Inside each transformer coil, this layer insulates an earthed copper shield from the 480 V primary winding, which is wound tightly over it. Measured from the leg's centre, the shield's outer faces lie at 162 mm front and rear and 92 mm at the sides, with corners of 39.5 mm radius; its lapped seam in front and its earth lead behind each add 0.8 mm. Shield and primary are both 420 mm high, centred in a coil of 440 mm, which the primary's start and the earth lead leave at the bottom, and the layer must withstand a 10 kV impulse in a 220 °C insulation system, with 1200 needed a year.

Ten kilovolts between the primary and an earthed foil set this part. Aramid sheet is wound directly over the shield on the coil winder, so it follows the foil's shape and needs no separate former.

The wall is 1.5 mm, which puts 10 / 1.5 = 6.7 kV on each millimetre during the impulse. The impulse test still has to confirm it.

The layer is 440 mm high, the full height of the coil, and so stands 10 mm past shield and primary at both ends. A discharge creeping round its edge would have to travel 10 + 1.5 + 10 = 21.5 mm rather than cross 1.5 mm. Where the earth lead or the primary's start passes the lower edge, 10 + 1.5 = 11.5 mm remains.

Inside, it measures 325.6 × 184 mm. That leaves 0.8 mm over the shield at front and rear, where the seam and the earth lead lie, and none at the sides, where extra thickness would widen the coil.

CAD program (CadQuery, mm):

```python
"""Outer barrier."""

import cadquery as cq

LEG = 110
STACK = 152
WRAP_THICK = 0.5
WINDING_HEIGHT = 420
MARGIN = 10
COIL_HEIGHT = WINDING_HEIGHT + 2 * MARGIN
TUBE_PLAY, TUBE_RADIUS = 1, 4
WEDGE_HEEL = 6
WEDGE_TIP = 1
PACKING = 3
DUCT = 10
LAYER_SHEET = 0.8
SIX_TURNS, SEVEN_TURNS, PRIMARY_BUILD = 9.2, 11.2, 15  # sections of the foil and half a primary, with the aramid between their layers
SHIELD_THICK = 0.3
SEAM_THICK = 0.5
BAND_THICK = 1
COIL_BUILD = (
    ("tube", PACKING + WEDGE_HEEL + WEDGE_TIP, TUBE_PLAY, 2.5),
    ("inner secondary", DUCT, 0, SIX_TURNS),
    ("secondary sheet", 0, 0, LAYER_SHEET),
    ("middle secondary", DUCT, 0, SIX_TURNS),
    ("middle sheet", 0, 0, LAYER_SHEET),
    ("outer secondary", DUCT, 0, SEVEN_TURNS),
    ("inner barrier", DUCT, 0, 1.5),
    ("shield", 0, 0, SHIELD_THICK),
    ("outer barrier", SEAM_THICK + SHIELD_THICK, 0, 1.5),
    ("inner primary", 0, 0, PRIMARY_BUILD - LAYER_SHEET),
    ("primary sheet", 0, 0, LAYER_SHEET),
    ("outer primary", DUCT, 0, PRIMARY_BUILD),
    ("band", 0, 0, BAND_THICK),
)


def coil_layers():
    x, y, radius, layers = STACK / 2 + WRAP_THICK, LEG / 2 + WRAP_THICK, TUBE_RADIUS - TUBE_PLAY, {}
    for name, duct, side, wall in COIL_BUILD:
        x, y, radius = x + duct, y + side, radius + side
        layers[name] = (x, y, radius, wall)  # inside half sizes and corner radius
        x, y, radius = x + wall, y + wall, radius + wall
    return layers


LAYER = coil_layers()
name = "outer barrier"
height = COIL_HEIGHT

x, y, radius, wall = LAYER[name]
bore = cq.Workplane("XY").box(2 * x, 2 * y, height).edges("|Z").fillet(radius)
result = (
    cq.Workplane("XY")
    .box(2 * (x + wall), 2 * (y + wall), height)
    .edges("|Z")
    .fillet(radius + wall)
    .cut(bore)
)
```
